- Holds a small aquarium lamp on a bare glass edge, 3 to 8 mm thick. 50,000 a year.
- Datum: the lamp neck's vertical axis, outside the pane, and the face its ferrule stands on.
- Ferrule: 8.5 mm shoulder. Below it a 6 mm nipple, 13.5 mm long, with flats 5 mm apart; M6 × 0.75 on its last 5 mm. An 8 × 2 mm ring nut goes on from below with a forked driver.
- Two M6 × 1 thumbscrews, 16 mm under 14 mm knobs, push on the pane from outside with up to 333 N each, for years.
- The neck passes on up to 0.5 N m, in bending or twist.
- A 3 mm cord enters the nipple from below. Its soft bush has a 5 mm neck, 3 mm long, between 8 mm flanges, and must hold 30 N downward.
- Room: 30 mm outside the pane, 25 mm below the rim inside.
- Fresh and salt splashes.

Years of screw force decide the material: 30 % glass-filled PBT, which creeps little and hardly takes up water. It is moulded along the jaws, so they taper to their tips, with one side core behind the outer jaw.

The opening is 8.5 mm. Two screws bend the 4.5 mm bridge: 666 N × 9.75 mm over 65 × 4.5²/6 mm³ gives 30 MPa. The jaws' roots have 2 mm radii, as stress peaks there.

The screws stand 22 mm each side of the neck, clear of its nut and cord. Bosses lengthen the tapped thread to 7 mm, more than the 4.5 mm jaw offers.

A post behind the jaw holds the nipple in a flatted hole 10.5 mm long, which leaves 3 mm for the nut. Below it, a 3 mm lug has a keyhole. Its wide end, 8.6 mm, lies under the neck and passes nut and driver; its 5 mm end, set 5.2 mm outward, holds the bush.

The model, in FreeCAD:

```python
"""Clamp. The thumbscrews run in threads tapped in the outer jaw; as moulded, their holes are smaller."""

import FreeCAD as App
import Part
from FreeCAD import Vector
from math import degrees, radians, sin, tan

EDGE_R = 0.3
DRAFT = 0.6
SLOPE = tan(radians(DRAFT))
BLEND_R = 0.5
BOSS_L = 8.5
END_WALL = 2
FERRULE_D = 8.5
NIPPLE_D = 6
NIPPLE_AF = 5
SEAT_L, SEAT_PLAY = BOSS_L + END_WALL, 0.1  # the nipple's flatted hole
CLAMP_L = 65
OPENING, BRIDGE_T = 8.5, 4.5  # takes rimless tank glass of 3 to 8
OUTER_JAW_T, OUTER_JAW_H, INNER_JAW_T, INNER_JAW_H, JAW_DRAFT = 3, 28, 3.7, 24, 1
PAD_T, PAD_RAMP = 1.5, 3  # the outer jaw is thicker between its ends
ROOT_R = 2  # the jaws' roots are well rounded against creep
CLAMP_R, JAW_CORNER_R, JAW_TIP_R = 1, 1.3, 0.5
JAW_X, POST_W = 6.5, 10.5  # the neck's socket behind the outer jaw
EYE_W, EYE_REACH, EYE_T, EYE_Z = 14.5, 10, 3, -24  # lug with a keyhole for the cord's bush
DRIVER_D, BUSH_X = 8.6, -5.2  # the keyhole's wide end also passes the nut and its driver
SCREW_BOSS_D, SCREW_BOSS_END_D, TAPPED_L = 12.5, 12, 7  # the bosses reach up to the knobs, for length of thread
SCREW_D = 6
SCREW_Y, SCREW_Z = 22, -12
BUSH_NECK_D = 5


def outline(points, radii, inset=0):
    """The edges of a convex polygon with rounded corners, moved inwards by the inset."""
    corners = []
    for i, (p, r) in enumerate(zip(points, radii)):
        u = (points[i - 1] - p).normalize()
        v = (points[(i + 1) % len(points)] - p).normalize()
        half_angle = u.getAngle(v) / 2
        inward = (u + v).normalize()
        p = p + inward * (inset / sin(half_angle))
        if r:
            r -= inset
            t = r / tan(half_angle)
            corners.append((p + u * t, p + inward * (r / sin(half_angle) - r), p + v * t))
        else:
            corners.append((p,))
    edges = []
    for i, corner in enumerate(corners):
        edges.append(Part.LineSegment(corners[i - 1][-1], corner[0]).toShape())
        if len(corner) == 3:
            edges.append(Part.Arc(*corner).toShape())
    return edges


def drafted(points, radii, height, draft):
    """A rounded polygon extruded along Z, narrowing by the draft angle."""
    near = outline(points, radii)
    inset = abs(height) * tan(radians(draft))
    far = [e.translated(Vector(0, 0, height)) for e in outline(points, radii, inset)]
    faces = [Part.Face(Part.Wire(near)), Part.Face(Part.Wire(far))]
    for a, b in zip(near, far):
        a0, a1 = a.valueAt(a.FirstParameter), a.valueAt(a.LastParameter)
        b0, b1 = b.valueAt(b.FirstParameter), b.valueAt(b.LastParameter)
        if isinstance(a.Curve, Part.Circle):
            angle = degrees(a.LastParameter - a.FirstParameter)
            faces.append(Part.makeLine(a0, b0).revolve(a.Curve.Center, a.Curve.Axis, angle))
        else:
            faces.append(Part.Face(Part.makePolygon([a0, a1, b1, b0, a0])))
    return Part.makeSolid(Part.makeShell(faces))


def seat():
    """The hole for a ferrule's nipple, drafted both ways: its two flats carry the neck's twist"""
    flare = SLOPE * SEAT_L / 2
    r, flat = (NIPPLE_D + SEAT_PLAY) / 2, (NIPPLE_AF + SEAT_PLAY) / 2
    profile = [(0, 0), (r + flare, 0), (r, -SEAT_L / 2), (r + flare, -SEAT_L), (0, -SEAT_L), (0, 0)]
    hole = Part.Face(Part.makePolygon([Vector(0, y, z) for y, z in profile]))
    hole = hole.revolve(Vector(0, 0, 0), Vector(0, 0, 1), 360)
    side = [(flat + flare, 0), (flat, -SEAT_L / 2), (flat + flare, -SEAT_L)]
    section = side + [(-y, z) for y, z in reversed(side)] + side[:1]
    flats = Part.Face(Part.makePolygon([Vector(-FERRULE_D, y, z) for y, z in section]))
    return hole.common(flats.extrude(Vector(2 * FERRULE_D, 0, 0)))


def channel():
    """The room for the glass, and the step that shortens the inner jaw."""
    top, bottom = -BRIDGE_T, -BRIDGE_T - OUTER_JAW_H
    spread = SLOPE * OUTER_JAW_H
    section = [
        (JAW_X - spread, bottom),
        (JAW_X + OPENING + spread, bottom),
        (JAW_X + OPENING, top),
        (JAW_X, top),
        (JAW_X - spread, bottom),
    ]
    room = Part.Face(Part.makePolygon([Vector(x, -CLAMP_L, z) for x, z in section]))
    room = room.extrude(Vector(0, 2 * CLAMP_L, 0))
    roots = [e for e in room.Edges if e.BoundBox.YLength > CLAMP_L and e.CenterOfMass.z > bottom / 2]
    room = room.makeFillet(ROOT_R, roots)
    step = Part.makeBox(
        OPENING,
        2 * CLAMP_L,
        OPENING,
        Vector(JAW_X + OPENING / 2, -CLAMP_L, -INNER_JAW_H - OPENING),
    )
    return room.fuse(step).removeSplitter()


def lug(width, reach):
    """A round-ended tab from the outer jaw to so far behind the neck's axis."""
    points = [
        Vector(x, side * (width / 2 + SLOPE * x), 0)
        for side in (-1, 1)
        for x in (DRIVER_D / 2, -reach)[::side]
    ]
    r = width / 2 - EDGE_R
    return points, [r, 0, 0, r]


def nut_way():
    """The way up to the ring nut, which is also the keyhole's wide end"""
    grow = SLOPE * OUTER_JAW_H  # drawn at its wide lower end
    points, radii = lug(DRIVER_D + 2 * grow, DRIVER_D / 2 + 2 * grow)
    way = drafted(points, radii, OUTER_JAW_H, DRAFT)
    return way.translated(Vector(grow, 0, -SEAT_L - OUTER_JAW_H))


hole_d = SCREW_D

back, end = JAW_X - OUTER_JAW_T, CLAMP_L / 2
half = [(JAW_X + OPENING + INNER_JAW_T, end), (back, end), (back - PAD_T, end - PAD_RAMP)]
plan = [Vector(x, y, 0) for x, y in half + [(x, -y) for x, y in reversed(half)]]
post = Part.Face(Part.Wire(outline(*lug(POST_W, POST_W / 2)))).extrude(Vector(0, 0, -SEAT_L))
clamp = drafted(plan, [JAW_CORNER_R] * len(plan), -OUTER_JAW_H, JAW_DRAFT)
clamp = clamp.fuse(post).removeSplitter()
top_face = max(clamp.Faces, key=lambda f: f.CenterOfMass.z)
clamp = clamp.makeFillet(CLAMP_R, top_face.Edges)
clamp = clamp.cut(channel()).removeSplitter()
jaw_tips = sorted(clamp.Faces, key=lambda f: f.CenterOfMass.z)[:2]
clamp = clamp.makeFillet(JAW_TIP_R, [e for f in jaw_tips for e in f.Edges])

for y in (-SCREW_Y, SCREW_Y):
    tip = Vector(JAW_X - TAPPED_L, y, SCREW_Z)
    boss = Part.makeCone(
        SCREW_BOSS_END_D / 2,
        SCREW_BOSS_D / 2,
        TAPPED_L - OUTER_JAW_T / 2,
        tip,
        Vector(1, 0, 0),
    )
    clamp = clamp.fuse(boss).removeSplitter()
    # the boss's root on the back of the jaw
    reach = SCREW_BOSS_D / 2 + BLEND_R
    root = App.BoundBox(0, y - reach, SCREW_Z - reach, JAW_X, y + reach, SCREW_Z + reach)
    clamp = clamp.makeFillet(BLEND_R, [e for e in clamp.Edges if root.isInside(e.BoundBox)])
    clamp = clamp.cut(Part.makeCylinder(hole_d / 2, TAPPED_L + OPENING / 2, tip, Vector(1, 0, 0)))

eye = Part.Wire(outline(*lug(EYE_W, EYE_REACH)))
bush_hole = Part.Wire(Part.makeCircle(BUSH_NECK_D / 2, Vector(BUSH_X, 0, 0)))
eye_face = Part.Face([eye, bush_hole], "Part::FaceMakerBullseye")
eye_face.Placement = App.Placement(Vector(0, 0, EYE_Z), App.Rotation(Vector(0, 1, 0), -DRAFT))
clamp = clamp.fuse(eye_face.extrude(Vector(0, 0, -EYE_T))).removeSplitter()

result = clamp.cut(seat()).cut(nut_way()).removeSplitter()
Part.show(result)
```
